A steel piston must not touch its 32 mm anodised aluminium bore, although an offset clamp arm presses it sideways with up to 990 N. The guiding part sits in a groove of the piston, 30 mm across at its floor and 7 mm wide, between lands of 31.6 mm that it has to pass when fitted. Three M5 screw holes open in the middle of the groove's floor. The piston moves 26 mm at up to 200 mm/s, also turns through 90 degrees, and is greased. 3,000 a year.

Steel sliding on anodised aluminium under side load calls for a plastic between them. Acetal slides well in grease and is stiff enough: 990 N over 31.92 × 6.8 mm is 4.6 MPa.

The ring is turned from tube in one chucking: 30 mm inside, to rest on the groove's floor, and 31.92 outside, which leaves 0.08 mm in the bore. At 6.8 mm wide it has 0.2 mm of end play and covers the screw holes.

To pass the 31.6 mm lands it must spring open, so it is slit, with a gap of 1.5 mm. The slit slants at 30 degrees. Over the ring's width it moves 3.9 mm round the circumference, more than the gap itself, so some of the ring bears on the bore at every angle.

The part in CadQuery (millimetres):

```python
"""Wear ring."""

import cadquery as cq

BORE = 32
WEAR_GROOVE_D, WEAR_GROOVE_W = 30, 7
WEAR_RING_D, WEAR_RING_W = BORE - 0.08, WEAR_GROOVE_W - 0.2
WEAR_SLIT, WEAR_SLIT_ANGLE = 1.5, 30


ring = (
    cq.Workplane("XY")
    .workplane(offset=-WEAR_RING_W / 2)
    .circle(WEAR_RING_D / 2)
    .circle(WEAR_GROOVE_D / 2)
    .extrude(WEAR_RING_W)
)

# The slanted slit lets it spring over the piston
slit = (
    cq.Workplane("XZ")
    .transformed(rotate=(0, 0, WEAR_SLIT_ANGLE))
    .rect(WEAR_SLIT, 2 * WEAR_RING_W)
    .extrude(BORE)
)

result = ring.cut(slit)
```
